- Job: front, top and bottom of a small humanoid's torso. It joins two shoulder drives, the head and the waist.
- Datum: midway between the hip roll axes; x across, y rearward, z up, in mm.
- Shoulder drives, slid in from the rear: flat faces at z 68.5 and 104.5, with M2 threads at x ±28 and ±42. The upper threads lie at y 0.5, the lower at y −15.5. Their axes lie at z 86.5.
- Head: stands on top, with M2 screws from above at x ±16.5, y −40 and −23. This part provides the threads.
- Waist: bears from below at z 67, with M2 screws at x −30, 0 and 30, y −29.5. Threads here too.
- Leads cross the top within 10 mm of the middle, from y −40 to the rear.
- The arms turn outside x ±55.
- Load: 1.5 N·m from each shoulder at stall; frequent falls.
- Indoors, dry. 500 a year.

The drives need two parallel faces 36 mm apart, open at the rear. One folded sheet gives that: a front with a deck and a floor bent back from it. I cut it by laser from 1.5 mm 5052-H32, fold it and anodise it, which needs no dies at 500 a year.

A stalled shoulder pushes deck and floor in opposite directions with about 1.5 / 0.036 = 42 N, which four M2 screws per drive take easily. The front's side edges are turned back too, to 8.5 mm deep, so the front does not end in two bare edges.

An M2 thread cut in 1.5 mm sheet has fewer than four turns. The head and waist therefore screw into clinch nuts, in 4.2 mm seats. A slot 21.4 mm wide, open to the rear, lets the leads through the deck, and its edge stays 5.8 mm from the centres of the head's nuts. The deck is 100 mm wide and ends 5 mm short of the arms' limit on each side.

The part in CadQuery (millimetres):

```python
"""Chest."""

import math

import cadquery as cq

T = 1.5
BEND_R = T  # every inner radius is one thickness
M2_CLEAR = 2.2
SPARE = 1.8  # holes for the owner's accessories
CLINCH_D = 4.2  # the seat of a self-clinching nut, M2 or M3; its centre stays 4.8 or more from a cut edge
CORNER = 2.0
STATIONS = (6.5, 14.5, 22.5, 30.5)
HUG = 16.5
NUT_ROW = 7
SHOULDER_Y, SHOULDER_Z, SHOULDER_X = -22, 86.5, 35
CHEST_H = HUG + T  # half the inner height
CHEST_FRONT, CHEST_HALF, DECK_HALF, DECK_REAR = -55, 42.5, 50, 7.5
CHEST_LIP = 8.5  # the front's side edges are turned back
DECK, FLOOR = SHOULDER_Z + CHEST_H + T, SHOULDER_Z - CHEST_H - T  # outer faces
DECK_SCREWS = [(s * SHOULDER_X + u, SHOULDER_Y + STATIONS[2]) for s in (-1, 1) for u in (-NUT_ROW, NUT_ROW)]
FLOOR_SCREWS = [(x, SHOULDER_Y + STATIONS[0]) for x, _ in DECK_SCREWS]
WAIST_SCREWS = [(x, -29.5) for x in (-30, 0, 30)]
HEAD_SCREWS = [(s * 16.5, y) for s in (-1, 1) for y in (-40, -23)]  # their nuts sit in full sheet, between the deck's windows


def symmetric(*corners):
    """The right half of an outline, and its mirror image."""
    return [*corners, *[(-x, y) for x, y in reversed(corners)]]


def paired(*places):
    return [(s * x, y) for x, y in places for s in (-1, 1)]


def windows(sheet, length, width, places, r=0.8):
    """Cutters for rounded windows in a sheet that stands on the given workplane."""
    return (
        sheet.pushPoints(places)
        .rect(length, width)
        .extrude(T, combine=False)
        .edges(cq.selectors.ParallelDirSelector(sheet.plane.zDir))
        .fillet(r)
    )


def bend(plane, length):
    """A quarter bend about the plane's origin, from local -y round to +x."""
    inner, outer, c = BEND_R, BEND_R + T, math.sqrt(0.5)
    return (
        cq.Workplane(plane)
        .moveTo(inner, 0)
        .lineTo(outer, 0)
        .threePointArc((outer * c, -outer * c), (0, -outer))
        .lineTo(0, -inner)
        .threePointArc((inner * c, -inner * c), (inner, 0))
        .close()
        .extrude(length)
    )


root, flat, half = CHEST_FRONT + T + BEND_R, CHEST_H - BEND_R, CHEST_HALF - T - BEND_R
wing, lip = ((half, root), (DECK_HALF, -35)), (SHOULDER_Z - flat + 0.5, SHOULDER_Z + flat - 0.5)

front_plane = cq.Workplane("XZ", origin=(0, CHEST_FRONT + T, SHOULDER_Z))
front = (
    front_plane.rect(2 * half, 2 * flat)
    .extrude(T)
    .pushPoints(paired((37.5, -13.6), (37.5, 13.6), (30, -11.2), (30, 11.2), (17.2, 0), (7.4, 0)))
    .circle(SPARE / 2)
    .cutThruAll()
    .cut(windows(front_plane, 20, 7.6, paired((15, -8), (15, 8))))
    .cut(windows(front_plane, 4.8, 13, paired((33.2, 0))))
)

deck_plane = cq.Workplane("XY", origin=(0, 0, DECK - T))
notch = (
    deck_plane.polyline(symmetric((10.7, -44), (10.7, DECK_REAR + 1)))
    .close()
    .extrude(T)
    .edges("|Z and <Y")
    .fillet(1)
)
deck = (
    deck_plane.polyline(symmetric(*wing, (DECK_HALF, -5), (DECK_HALF - 2.5, DECK_REAR)))
    .close()
    .extrude(T)
    .edges("|Z and (<X or >X)")
    .fillet(3)
    .edges("|Z and >Y")
    .fillet(CORNER)
    .cut(notch)
    .cut(windows(deck_plane, 21.5, 7.2, paired((31, -10.8), (31, -29.2))))
    .cut(windows(deck_plane, 16, 3.6, paired((28.5, -44.8))))
    .pushPoints(DECK_SCREWS)
    .circle(M2_CLEAR / 2)
    .cutThruAll()
    .pushPoints(HEAD_SCREWS)
    .circle(CLINCH_D / 2)
    .cutThruAll()
)

floor_plane = cq.Workplane("XY", origin=(0, 0, FLOOR))
floor = (
    floor_plane.polyline(symmetric(*wing, (DECK_HALF, FLOOR_SCREWS[0][1] + 3.5)))
    .close()
    .extrude(T)
    .edges("|Z and (<X or >X) and (not >Y)")
    .fillet(3)
    .edges("|Z and >Y")
    .fillet(CORNER)
    .cut(windows(floor_plane, 9, 11, paired((36, -40.5))))
    .pushPoints(FLOOR_SCREWS)
    .circle(M2_CLEAR / 2)
    .cutThruAll()
    .pushPoints(WAIST_SCREWS)
    .circle(CLINCH_D / 2)
    .cutThruAll()
)

side = (
    cq.Workplane("XY", origin=(CHEST_HALF - T, root, lip[0]))
    .box(T, CHEST_FRONT + CHEST_LIP - root, lip[1] - lip[0], centered=False)
    .edges("|X and >Y")
    .fillet(CORNER)
)
side_bend = bend(cq.Plane(origin=(half, root, lip[0])), lip[1] - lip[0])
deck_bend = bend(
    cq.Plane(origin=(half, root, SHOULDER_Z + flat), xDir=(0, 0, 1), normal=(-1, 0, 0)), 2 * half
)

result = (
    front.union(deck_bend)
    .union(deck_bend.mirror("XY", (0, 0, SHOULDER_Z)))
    .union(deck)
    .union(floor)
    .union(side_bend)
    .union(side_bend.mirror("YZ"))
    .union(side)
    .union(side.mirror("YZ"))
)
```
